Stand staff open this lid to change four AAA cells under a small driving model. It has to come off with one common key and go back without fiddling.

Datum: the centre of the opening, on the outside of the hull's floor, z up into the hull. The opening is 54 along the model and 59 across, with 1 mm corners. M3 threads sit at 32.5 ahead and behind, on the centreline. The flat floor ends 39 ahead and 46 to each side.

The cell holder hangs in the opening, 47.5 along by 52 across. Its rim is at z 0.4 and the cells at z 0.6. At one side a fuse strap lies against the holder's end, down to z 3.75. The table is 25 below.

Someone may lift the model with a palm here, about 10 N. Twenty a year.

A plain plate, 75 × 65 × 2.4, covers the opening and both screw places and stays on the flat floor. It lies 0.6 mm under the cells, so they cannot drop out of the holder, and no lead is attached to it.

A lip 3 high and 2.2 thick enters the opening with 0.2 mm of play a side. A 1.2 mm chamfer leads it in, so the lid finds its place by feel. Inside, the lip clears the holder by 0.85 and 1.1 mm, and it stops 0.75 mm short of the fuse strap.

Two countersunk M3 screws leave the underside flush. The lid is printed in PLA with its outer face on the bed, which gives a smooth outside and needs no support. It stays unpainted, since it is out of sight.

The part in FreeCAD (millimetres):

```python
"""Battery hatch. z = 0 lies against the hull's floor, and keeps the cells in their holder."""

import FreeCAD as App
import Part
from FreeCAD import Vector

SIDES = (-1, 1)
PLAY = 0.2  # each side of a piece that slides in
LEAD = 0.4  # lead-in chamfer
M3_CLEAR = 3.4
HATCH_X, HATCH_OPENING, HATCH_SIZE, HATCH_T, HATCH_SCREW_X = 43, (54, 59), (75, 65), 2.4, 32.5
HATCH_LIP, HATCH_LEAD = (2.2, 3), 1.2  # wall and height, and its lead-in
HATCH_POINTS = [(HATCH_X + side * HATCH_SCREW_X, 0) for side in SIDES]


def centred_box(x, y, height, z=0):
    return Part.makeBox(x, y, height, Vector(-x / 2, -y / 2, z))


def round_corners(box, radius):
    upright = [e for e in box.Edges if abs(e.Vertexes[0].Z - e.Vertexes[-1].Z) > 1e-6]
    return box.makeFillet(radius, upright)


def chamfer_at(shape, z, size):
    return shape.makeChamfer(size, [e for e in shape.Edges if abs(e.CenterOfMass.z - z) < 1e-6])


lip = [size - 2 * PLAY for size in HATCH_OPENING]

hatch = round_corners(centred_box(*HATCH_SIZE, HATCH_T, -HATCH_T), 4)
hatch = chamfer_at(hatch, -HATCH_T, LEAD)

rim = round_corners(centred_box(*lip, HATCH_LIP[1]), HATCH_LIP[0])
rim = chamfer_at(rim, HATCH_LIP[1], HATCH_LEAD)
rim = rim.cut(centred_box(*[size - 2 * HATCH_LIP[0] for size in lip], HATCH_LIP[1]))
hatch = hatch.fuse(rim).removeSplitter()

for x, y in HATCH_POINTS:
    point = Vector(x - HATCH_X, y, -HATCH_T)
    hatch = hatch.cut(Part.makeCylinder(M3_CLEAR / 2, HATCH_T, point))
    hatch = hatch.cut(Part.makeCone(3.36, M3_CLEAR / 2, 3.36 - M3_CLEAR / 2, point))  # ISO 10642 M3

result = hatch
Part.show(result)
```
